Four of these carry a 23 g toy car across tables and smooth floors, in sun at up to 50 °C, and should look like a car's wheel with its tyre; 800,000 are needed a year. Each is pushed by a child, with at most 30 N, onto the end of a plain 2 mm steel rod whose axis runs 15 mm above the floor, and must then turn with it at up to 0.2 mN m. Measured inward from the rod's end, where the wheel must stop, a loose 5 mm collar needs a face to run against at 7.9 mm; outward there are 1.5 mm of room, and a hand on the car can put 17 N on one wheel.

The rod's end has to stop the wheel, so the bore is blind. It is 7.9 mm deep from the hub's face, which puts that face exactly where the collar needs it and buries the rod's tip.

Polypropylene, injection moulded, is cheap and tough enough for a press fit. The bore slides at 2.05 mm. Three ribs, 0.25 mm wide on a 1.92 mm circle, grip over the last 3.5 mm. They yield instead of stretching the hub, for an estimated push of 25 N. That grip at 1 mm radius holds far more than 0.2 mN m.

An open drum, 30 mm across with a wall of about 1.2 mm at its crown, keeps mass and cooling time low. Six ribs behind the six spokes tie it to the hub. The mould parts at the tread's crown, 2.8 mm from the open rim. Toward the face, each further row of blocks steps down by 0.16 mm, so the staggered grooves draw without slides.

CAD program (build123d, mm):

```python
"""Wheel: the open rim lies on z = 0, the face looks to +z, and the rod's end stops at z = 7.3."""

from math import radians, tan
from build123d import *

DRAFT = 1  # of moulded walls, degrees; the bore has none
SLOPE = tan(radians(DRAFT))
LEAD_IN = 0.3  # chamfer of the bore's mouth
ON_BASE = (Align.CENTER, Align.CENTER, Align.MIN)
WHEEL_D = 30
HUB_BORE = 2.05  # the wheel slides on the plain rod, and only the crush ribs in its bore grip it
GRIP_D = 1.92  # over the ribs' crests: 0.08 tight
CRUSH_RIBS = 3
CRUSH_ARC = 15  # degrees of the bore that a rib takes up: so narrow that it yields and the hub is hardly stretched
CRUSH_RAMP = 0.5  # a rib's lead-in
WHEEL_R = WHEEL_D / 2
TYRE_W = 8
CROWN_Z = 2.8  # the mould parts here
TREAD_ROW = 1.6  # width of the rows between crown and shoulder
TREAD_STEP = 0.16  # each row lies this much lower than the last, so that the staggered grooves draw
TREAD_BLOCKS = 72
GROOVE_W = 0.4
GROOVE_DEPTH = 0.15
SHOULDER = 0.3
SIPES = 48  # slanted grooves in the side wall
SIPE_W = 0.35
SIPE_L = 2.4
SIPE_DEPTH = 0.12
SIPE_R = 13.9
SIPE_SLANT = -45
BEAD_R = 12.6  # ring groove between side wall and face
BEAD_DEPTH = 0.25
FACE_R = 12
FACE_Z = 8.8
FACE_EDGE = 0.2
FACE_T = 1.5
FLOOR_Z = FACE_Z - FACE_T  # behind the face, and at the bottom of the bore
FLOOR_R = 11
DRUM_R = 13.8  # inside
RIM_BEVEL = (0.35, 1.5)  # the open rim thins by this much over this depth
SIDE_WALL = 1.2
INSIDE_CORNER = 0.4
SPOKES = 6
SPOKE_W = 2.5
WINDOW_R = (5.1, 10.1)
WINDOW_CORNER = 0.9
SPOKE_BACK = 0.6  # the spokes are rounded behind
DOT_D = 1.1
DOT_R = 3.9
DOT_DEPTH = 0.5
CAP_RING_R = (1.75, 2.3)
CAP_RING_DEPTH = 0.3
CAP_RING_DRAFT = 15
HUB_D = 5
HUB_PROUD = 0.6  # beyond the open rim
HUB_BLEND = 1.2  # the hub flares into the back of the face
WHEEL_GRIP_L = 3.5  # of the crush ribs, at the bottom of the bore: a wheel goes on with about 25 N
RIB_T = 0.95  # at its root
RIB_R = (2, 14.1)  # from inside the hub into the drum
RIB_HUB_Z = 1  # a rib's edge sweeps from the hub down to the spoke and up the drum again
RIB_LOW = (8.5, 6.1)
RIB_DRUM_Z = 3.2


def downward(z):
    """A sketch plane at z from which features grow toward -z."""
    return Plane((0, 0, z), x_dir=(1, 0, 0), z_dir=(0, 0, -1))


def ribbed_bore(d, depth, grip_d, rib_l):
    """The room of a bore that runs from its chamfered mouth on z = 0 to +z, with crush ribs at its far end."""
    with BuildPart() as bore:
        Cylinder(d / 2, depth, align=ON_BASE)
        with BuildPart(mode=Mode.PRIVATE) as rib:
            with BuildSketch(Plane.XZ):
                Polygon((d / 2, depth - rib_l - CRUSH_RAMP), (d, depth), (grip_d / 2, depth), (grip_d / 2, depth - rib_l), align=None)
            revolve(axis=Axis.Z, revolution_arc=CRUSH_ARC)
        with PolarLocations(0, CRUSH_RIBS):
            add(rib.part, mode=Mode.SUBTRACT)
        Cone(d / 2 + LEAD_IN, d / 2, LEAD_IN, align=ON_BASE)
    return bore.part


def tread_rows():
    """Each row of blocks as (z toward the crown, z toward the edge, radius toward the crown)."""
    drop = TREAD_STEP + TREAD_ROW * SLOPE
    outer = [(CROWN_Z + k * TREAD_ROW, CROWN_Z + (k + 1) * TREAD_ROW if k < 2 else TYRE_W, WHEEL_R - k * drop) for k in range(3)]
    return [(CROWN_Z, 0, WHEEL_R), *outer]


rows = tread_rows()
tread = [point for start, end, r in rows[1:] for point in ((r, start), (r - (end - start) * SLOPE, end))]
edge_r = tread[-1][0]
wall_z = TYRE_W - SIDE_WALL
hub_root_r = HUB_D / 2 + (FLOOR_Z + HUB_PROUD) * SLOPE
bore = ribbed_bore(HUB_BORE, FLOOR_Z + HUB_PROUD, GRIP_D, WHEEL_GRIP_L)
with BuildPart() as wheel:
    # A rib behind each spoke, its edge swept hollow
    with BuildSketch(downward(FLOOR_Z)):
        with PolarLocations(sum(RIB_R) / 2, SPOKES, 180 / SPOKES):
            Rectangle(RIB_R[1] - RIB_R[0], RIB_T)
    extrude(amount=FLOOR_Z, taper=DRAFT)
    with BuildSketch(Plane.XZ):
        with BuildLine():
            Spline((HUB_D / 2, RIB_HUB_Z), RIB_LOW, (DRUM_R, RIB_DRUM_Z))
            Polyline((DRUM_R, RIB_DRUM_Z), (WHEEL_R, RIB_DRUM_Z), (WHEEL_R, -1), (0, -1), (0, RIB_HUB_Z), (HUB_D / 2, RIB_HUB_Z))
        make_face()
    revolve(axis=Axis.Z, mode=Mode.SUBTRACT)
    # Drum, face and hub
    with BuildSketch(Plane.XZ) as section:
        with BuildLine():
            Polyline(
                (0, -HUB_PROUD), (HUB_D / 2, -HUB_PROUD), (hub_root_r, FLOOR_Z), (FLOOR_R, FLOOR_Z), (FLOOR_R + FLOOR_Z - wall_z, wall_z),
                (DRUM_R - (wall_z - RIM_BEVEL[1]) * SLOPE, wall_z), (DRUM_R, RIM_BEVEL[1]), (DRUM_R + RIM_BEVEL[0], 0), (WHEEL_R - CROWN_Z * SLOPE, 0), *tread[:-1],
                (edge_r + SHOULDER * SLOPE, TYRE_W - SHOULDER), (edge_r - SHOULDER, TYRE_W), (BEAD_R, TYRE_W), (BEAD_R - BEAD_DEPTH, TYRE_W - BEAD_DEPTH),
                (FACE_R + FACE_EDGE / 2, TYRE_W - BEAD_DEPTH), (FACE_R, FACE_Z), (0, FACE_Z), close=True,
            )
        make_face()
        fillet(section.vertices().group_by(Axis.Y)[-1].sort_by(Axis.X)[-1], FACE_EDGE)
        inside = section.vertices().filter_by_position(Axis.Y, wall_z, FLOOR_Z).filter_by_position(Axis.X, 0, DRUM_R).sort_by(Axis.X)
        fillet(inside[1:], INSIDE_CORNER)
        fillet(section.vertices().sort_by_distance(inside[0])[0], HUB_BLEND)
    revolve(axis=Axis.Z)
    with Locations((0, 0, -HUB_PROUD)):
        add(bore, mode=Mode.SUBTRACT)
    # Windows, which widen toward the back
    with BuildSketch(Plane.XY.offset(FLOOR_Z)) as windows:
        Circle(WINDOW_R[1])
        Circle(WINDOW_R[0], mode=Mode.SUBTRACT)
        with PolarLocations(FACE_R / 2, SPOKES, 180 / SPOKES):
            Rectangle(FACE_R, SPOKE_W, mode=Mode.SUBTRACT)
        fillet(windows.vertices(), WINDOW_CORNER)
    extrude(amount=FACE_T, taper=DRAFT, mode=Mode.SUBTRACT)
    fillet(wheel.edges(Select.LAST).group_by(Axis.Z)[0], SPOKE_BACK)
    # Wheel-nut dots and the ring round the hub cap
    with BuildSketch(downward(FACE_Z)):
        with PolarLocations(DOT_R, SPOKES):
            Circle(DOT_D / 2)
    extrude(amount=DOT_DEPTH, taper=DRAFT, mode=Mode.SUBTRACT)
    with BuildSketch(Plane.XZ):
        with Locations((sum(CAP_RING_R) / 2, FACE_Z)):
            Trapezoid(CAP_RING_R[1] - CAP_RING_R[0], CAP_RING_DEPTH, 90 - CAP_RING_DRAFT, rotation=180, align=(Align.CENTER, Align.MIN))
    revolve(axis=Axis.Z, mode=Mode.SUBTRACT)
    # Tread: V-grooves, every other row turned by half a block
    for k, (start, end, r) in enumerate(rows):
        with BuildPart(mode=Mode.PRIVATE) as groove:
            for z, at in ((start, r), (end, r - abs(end - start) * SLOPE)):
                with BuildSketch(Plane.XY.offset(z)):
                    Polygon((at - GROOVE_DEPTH, 0), (at + GROOVE_DEPTH, -GROOVE_W), (at + GROOVE_DEPTH, GROOVE_W), align=None)
            loft(ruled=True)
        with PolarLocations(0, TREAD_BLOCKS, k % 2 * 180 / TREAD_BLOCKS):
            add(groove.part, mode=Mode.SUBTRACT)
    with BuildSketch(Plane.XY.offset(TYRE_W)):
        with PolarLocations(SIPE_R, SIPES):
            Rectangle(SIPE_L, SIPE_W, rotation=SIPE_SLANT)
    extrude(amount=-SIPE_DEPTH, mode=Mode.SUBTRACT)

result = wheel.part
```
